Between a robot joint's reducer and its motor sits a plate that centres one in the other, carries the motor shaft's front bearing and keeps grease out of the windings. With the reducer's rear face as zero, the reducer offers an 84 mm register 2.5 mm deep, round it an O-ring 90 mm across in that face, and a free cavity 60 mm across, down to its wave generator 23 mm below; the motor casing has an 85 mm bore, and its windings begin 2.5 mm inside the casing's face. The 25 mm shaft runs at 3,000 rpm in a 25 × 37 × 7 bearing that spans −3 to +4 mm (plus toward the motor) and presses toward the reducer with 195 N, while twelve M4 screws, evenly spaced, and four more, 90° apart and each midway between two of the twelve, clamp the stack on a 100 mm circle against 150 N m. On the same circle, 35° counterclockwise from one of the four as seen from the motor, a 3 mm dowel reaches 1.5 mm into the plate from the casing. The housing's 111 mm bore slides over the stack. Yearly need: 3,000.

Concentricity is the purpose, so all seats are turned in 6061. A spigot on each side enters reducer and casing with 0.01 mm of play. Both are 2 mm high, which stays 0.5 mm short of the windings.

The outer flange is only 2 mm thick. It is clamped flat between two stiff neighbours and works in compression, so more thickness would only lengthen the joint. Inside the spigots the web is 6 mm thick, because there it carries the bearing's 195 N unsupported.

The hub, 42 mm across, uses the empty cavity in the reducer. It holds the bearing against a shoulder on the reducer's side, where the preload pushes, and behind that a 32 mm seat for a shaft seal. So bearing and seal add almost no length.

Sixteen 4.5 mm holes pass both sets of screws. The dowel's hole is 3.2 mm, loose on purpose: the registers do the centring.

CAD program (CadQuery, mm):

```python
"""Large front plate. The reducer's rear face lies at z = 48, and +z leads toward the motor."""

import cadquery as cq

CLOSE = 0.01  # play of the registers that centre the motor in its reducer, and of the cable tube in its bearing
CLEARANCE = {2: 2.4, 2.5: 2.9, 3: 3.4, 4: 4.5, 5: 5.5, 6: 6.6, 8: 9}

# Radii unless named _d; z runs from the seam to the cap
LEAD = 0.5  # lead-in chamfer
dowel_d = 3
flange, gear_spigot = 2, 2
skirt = 55.5
gear_z, gear_length = 14, 34
gear_pilot = 42
fixed_circle, fixed_count, fixed_screw = 50, 12, (4, 25)
spigot = 2
stator = 42.5
shaft, bearing_seat, bearing_width = 12.5, 18.5, 7
seal_seat, seal_width = 16, 4

plate_z = gear_z + gear_length
casing_z = plate_z + flange
front_z = casing_z + spigot - bearing_width
seal_z = front_z - 0.2 - seal_width

DOWEL_ANGLE = 125


def chamfered(corners):
    """The outline through corners (r, z) or (r, z, chamfer)."""
    points = []
    for before, corner, after in zip([corners[-1], *corners], corners, [*corners[1:], corners[0]]):
        here = cq.Vector(*corner[:2])
        ends = [here + (cq.Vector(*p[:2]) - here).normalized() * corner[2] for p in (before, after)] if corner[2:] else [here]
        points += [(p.x, p.y) for p in ends]
    return points


rim, hub, nose, back = skirt - 0.25, bearing_seat + 2.5, seal_z - 1, casing_z + spigot
gear, casing, face = gear_pilot - CLOSE / 2, stator - CLOSE / 2, plate_z - gear_spigot

front_plate_profile = [
    (shaft + 1, nose),
    (hub, nose, LEAD),
    (hub, face),
    (gear, face, 0.3),
    (gear, plate_z),
    (rim, plate_z, 0.3),
    (rim, casing_z, 0.3),
    (casing, casing_z),
    (casing, back, 0.3),
    (bearing_seat, back, 0.3),
    (bearing_seat, front_z),
    (seal_seat, front_z, 0.2),
    (seal_seat, seal_z),
    (shaft + 1, seal_z),
]

plate = (
    cq.Workplane("XZ")
    .polyline(chamfered(front_plate_profile))
    .close()
    .revolve(360, (0, 0), (0, 1))
)

# Screw holes and the dowel hole, through the flange
result = (
    plate.copyWorkplane(cq.Workplane("XY", origin=(0, 0, casing_z)))
    .polarArray(fixed_circle, 180 / fixed_count, 360, fixed_count)
    .hole(CLEARANCE[fixed_screw[0]], flange)
    .polarArray(fixed_circle, 0, 360, 4)
    .hole(CLEARANCE[fixed_screw[0]], flange)
    .polarArray(fixed_circle, DOWEL_ANGLE, 360, 1)
    .hole(dowel_d + 0.2, flange)
)
```
